On a drone's landing gear a cargo rail crosses above a brace, square to it, and this part joins the two. Both are round tubes of 16 mm. With the brace's axis as datum, the rail's axis lies 47.1 mm higher, and the rail ends 11 mm outboard of the crossing. The cargo presses the rail down with up to 175 N at each post. Neither tube may slide or turn, and the rail has a level 3.1 mm cross hole, 5 mm inboard of the crossing, for a locking screw. The part sits outdoors in wet grass. Our toolroom makes only slides that move square to the mould's opening. Yearly need: 6,000.

Two crossed bores at right angles suit a mould with straight slides, so I mould the post in glass-filled nylon, which does not corrode. The mould opens along the rail's bore, and two slides form the brace's bore.

The post is a block 22 mm square and 85 mm tall. Each bore, about 16.3 mm with its draft, is split by a 3 mm slit, and an M4 bolt 13 mm from the tube's axis pinches it. The slits face away from the load: the rail rests on the closed side of its bore, and the post rests on the brace in the same way. The cargo therefore never works to open a jaw.

Solid nylon this thick would sink and cool slowly. Pockets from both sides leave a 2.4 mm web between the bores, with 2.5 mm walls beside it, and smaller pockets lighten the jaws. A boss on one side takes a tapping screw whose tip stands in the rail's cross hole, so the rail stays put even if the pinch bolt loosens.

CAD program (CadQuery, mm):

```python
"""Rail post. Pinches the brace below and the rear rail, square to it, above; cored to a web between them, and in each jaw."""

import math
import cadquery as cq

CLEAR = {2.5: 2.9, 3: 3.4, 4: 4.5, 5: 5.5, 6: 6.6}  # clearance holes
TAPPING_PILOT = 2.3
DRAFT = 1
SEAT_DRAFT = 0.6
WAIST = 0.1
GEAR_BORE = 16.3
TEE_D = 22
SLEEVE_D = 36
SKID_Z = SLEEVE_D / 2
LEG_SPLAY = 25
COS = math.cos(math.radians(LEG_SPLAY))
BRACE_S = 248
RAIL_S = 300
TEE_SLIT = 3
GEAR_PIN_R = 13
GEAR_PIN_BOSS = 8
POST_PIN_Y = -5
RAIL_Z = SKID_Z + RAIL_S * COS
BRACE_Z = SKID_Z + BRACE_S * COS
POST_W = 22
POST_SCREW = 13
X, Y, Z = cq.Vector(1, 0, 0), cq.Vector(0, 1, 0), cq.Vector(0, 0, 1)


def lean_of(run, angle):
    return run * math.tan(math.radians(angle))


def stub(at, along, d, length, draft=DRAFT):
    """A round boss, or a cored hole, that narrows from its foot."""
    return cq.Solid.makeCone(d / 2, d / 2 - lean_of(length, draft), length, cq.Vector(*at), along)


def waisted(at, along, d, reach):
    """A hole from two drafted cores that meet at that point."""
    cores = [stub(at, along * side, d - WAIST, reach, -SEAT_DRAFT) for side in (1, -1)]
    return cq.Workplane(obj=cores[0]).union(cq.Workplane(obj=cores[1]))


def drafted(plane, size, corner, height, angle=DRAFT):
    """Extrudes a rounded rectangle, and leans its sides in."""
    return (
        cq.Workplane(plane)
        .sketch()
        .rect(*size)
        .vertices()
        .fillet(corner)
        .finalize()
        .extrude(height, taper=angle)
    )


def recess(at, across, inward, size, depth, corner=1):
    """A cored pocket, sunk into the face that the point lies on."""
    return drafted(cq.Plane(at, across, inward), size, corner, depth)


def slit(at, along, reach, length):
    """A clamp's slit. It runs from that point, and widens that way."""
    near, far = TEE_SLIT / 2, TEE_SLIT / 2 + lean_of(reach, SEAT_DRAFT)
    return (
        cq.Workplane(cq.Plane(at, along, Z))
        .polyline([(0, -near), (reach, -far), (reach, far), (0, near)])
        .close()
        .extrude(length / 2, both=True)
    )


POST_H = RAIL_Z - BRACE_Z
POST_JAW, POST_POCKET, JAW_POCKET = POST_SCREW + 6, (POST_W - 5, POST_H - 20), (4.5, 7)
JAW_MIDDLE = (POST_W + TEE_SLIT) / 4

front = cq.Plane((0, 0, POST_H / 2), X, Y * -1)
post = drafted(front, (POST_W, POST_H + 2 * POST_JAW), 2, POST_W / 2, SEAT_DRAFT).mirror("XZ", union=True)

# Takes the screw whose tip stands in the tube; made before the tube's bore.
pin = (0, POST_PIN_Y, POST_H)
post = post.union(cq.Workplane(obj=stub(pin, X * -1, GEAR_PIN_BOSS, GEAR_PIN_R)))
post = post.cut(cq.Solid.makeCylinder(TAPPING_PILOT / 2, GEAR_PIN_R, cq.Vector(*pin), X * -1))

post = post.cut(waisted((0, 0, 0), X, GEAR_BORE, POST_W))
post = post.cut(waisted((0, 0, POST_H), Y, GEAR_BORE, POST_W))
for side in (1, -1):
    face = side * POST_W / 2
    post = post.cut(slit((0, 0, -POST_W / 2), X * side, POST_W, POST_W))
    post = post.cut(slit((0, 0, POST_H + POST_W / 2), Y * side, POST_W, POST_W))
    post = post.cut(recess((face, 0, POST_H / 2), Y, X * -side, POST_POCKET, POST_W / 2 - 1.2))
    for across in (JAW_MIDDLE, -JAW_MIDDLE):
        post = post.cut(recess((face, across, -POST_SCREW), Y, X * -side, JAW_POCKET, POST_W / 2 - 3.8))
        post = post.cut(recess((across, face, POST_H + POST_SCREW), X, Y * -side, JAW_POCKET, POST_W / 2 - 3.8))
post = post.cut(waisted((0, 0, -POST_SCREW), Y, CLEAR[4], TEE_D))
post = post.cut(waisted((0, 0, POST_H + POST_SCREW), X, CLEAR[4], TEE_D))

result = post
```
